A robot vacuum's turret cap slides back 2 mm when furniture knocks it, and this part must hold the cap to the deck, return it and work a switch. From the turret's axis, with y rearward and depth measured inward from the deck's inner face: the cap's three 4 mm posts stand at 34 mm radius, at 90°, 210° and 330°, drilled 1.75 mm, and end 1.8 mm short of that face in a round recess 80 mm wide and 2 mm deep; a 55 mm sensor head spins in the middle; a return spring of 4.9 mm bore lies along y at x −46, depth 3.2, from y 19 to a fixed seat at y 36, and pushes with up to 1.1 N; the switch lever waits at x −62, y 26, at the same depth. The robot is used indoors, and 300,000 are needed a year.

The cap needs a retainer inside the deck, and spring and switch lie outside the recess, so one ABS moulding does all three jobs.

The ring is 75.4 mm outside and 60.6 inside. That leaves 2.3 mm to the recess and 2.8 to the spinning head, so 0.3 and 0.8 remain after a 2 mm knock. It is 1.6 mm thick and lies 0.2 mm within the recess. Three 2.5 mm holes take screws into the posts.

The tail must pass over the deck's face, so a short riser lifts it to a depth of 2.3 to 4.1 mm. One finger, 4.4 by 1.8 mm, enters the spring; its 4.75 mm diagonal fits the 4.9 mm bore. A second finger narrows to 1.6 mm where it meets the lever.

Under the tail the ring is cut away. The mould's core reaches the tail through that notch, and no slide is needed. This core also forms the riser's outer face, so that face leans 0.6° outward and stands out furthest at the tail. If it narrowed toward the tail like the riser's other faces, it would undercut the core by 0.04 mm.

The model, in FreeCAD:

```python
"""Turret ring. Holds the cap's posts in the deck's recess. Its tail carries the return spring and works the turret's switch.
The origin lies on the turret's axis; z points inward, and the deck's inner face is at z = 20."""

import math
import FreeCAD as App
import Part
from FreeCAD import Vector

DRAFT = 0.6
WALL = 2
SMALL_CLEAR = 2.5


def polar(radius, angle):
    return radius * math.cos(math.radians(angle)), radius * math.sin(math.radians(angle))


TOP = 16  # the deck's outer face round the turret
DECK = TOP + WALL  # floor of the recess
CEILING = DECK + WALL
TURRET = (0, -38)
COLLAR_R = 42
PILLARS = [polar(34, angle) for angle in (90, 210, 330)]
TURRET_TRAVEL, RING_Z = 2, (DECK + 0.2, CEILING - 0.2)  # a knock pushes the cap back
TURRET_SPRING, TURRET_STRIKER, TAIL_X, TAIL_Z = (-46, -19), (-62, -12), -32.6, 23.2
HEAD_D = 55


def drafted(x0, x1, y0, y1, z0, z1, draft=DRAFT):
    """The rectangle, true at z0, drawn up to z1 and narrowing on the way."""
    inset = (z1 - z0) * math.tan(math.radians(draft))
    # a wedge narrows along its y axis, which is then turned up to z
    solid = Part.makeWedge(x0, z0, -y1, -y1 + inset, x0 + inset,
                           x1, z1, -y0, -y0 - inset, x1 - inset)
    solid.rotate(Vector(0, 0, 0), Vector(1, 0, 0), 90)
    return solid


def cylinder(at, d, z0, z1):
    return Part.makeCylinder(d / 2, z1 - z0, Vector(*at, z0))


ORIGIN = (0, 0)


def tail_room(z0, z1):
    """The ring is cut away under its tail."""
    y = TURRET_SPRING[1] - TURRET[1]
    return drafted(-2 * COLLAR_R, TAIL_X, y - 9.5, y + 10, z0, z1)


def tube(outside, inside, z0, z1):
    return cylinder(ORIGIN, outside, z0, z1).cut(cylinder(ORIGIN, inside, z0, z1))


(x, y), (strike_x, strike_y) = ((x - TURRET[0], y - TURRET[1]) for x, y in (TURRET_SPRING, TURRET_STRIKER))

ring = tube(2 * (COLLAR_R - WALL - TURRET_TRAVEL - 0.3), HEAD_D + 2 * TURRET_TRAVEL + 1.6, *RING_Z)
ring = ring.fuse(drafted(TAIL_X - 0.4, TAIL_X + 2, y - 8, y - 2, RING_Z[0], TAIL_Z + 0.9)).removeSplitter()
ring = ring.cut(tail_room(RING_Z[0], TAIL_Z))  # the mould's core, which also forms the riser's outer face; the tail closes its end

tail = [(TAIL_X, y - 8), (TAIL_X, y - 2), (x + 6, y), (x + 2.2, y), (x + 2.2, y + 5), (x - 2.2, y + 5), (x - 2.2, y), (strike_x + 4, y), (strike_x + 0.8, strike_y), (strike_x - 0.8, strike_y), (strike_x - 2, y - 5), (x, y - 8)]
outline = Part.makePolygon([Vector(*point, TAIL_Z - 0.9) for point in [*tail, tail[0]]])
ring = ring.fuse(Part.Face(outline).extrude(Vector(0, 0, 1.8))).removeSplitter()

for at in PILLARS:
    ring = ring.cut(cylinder(at, SMALL_CLEAR, *RING_Z))

result = ring.removeSplitter()
Part.show(result)
```
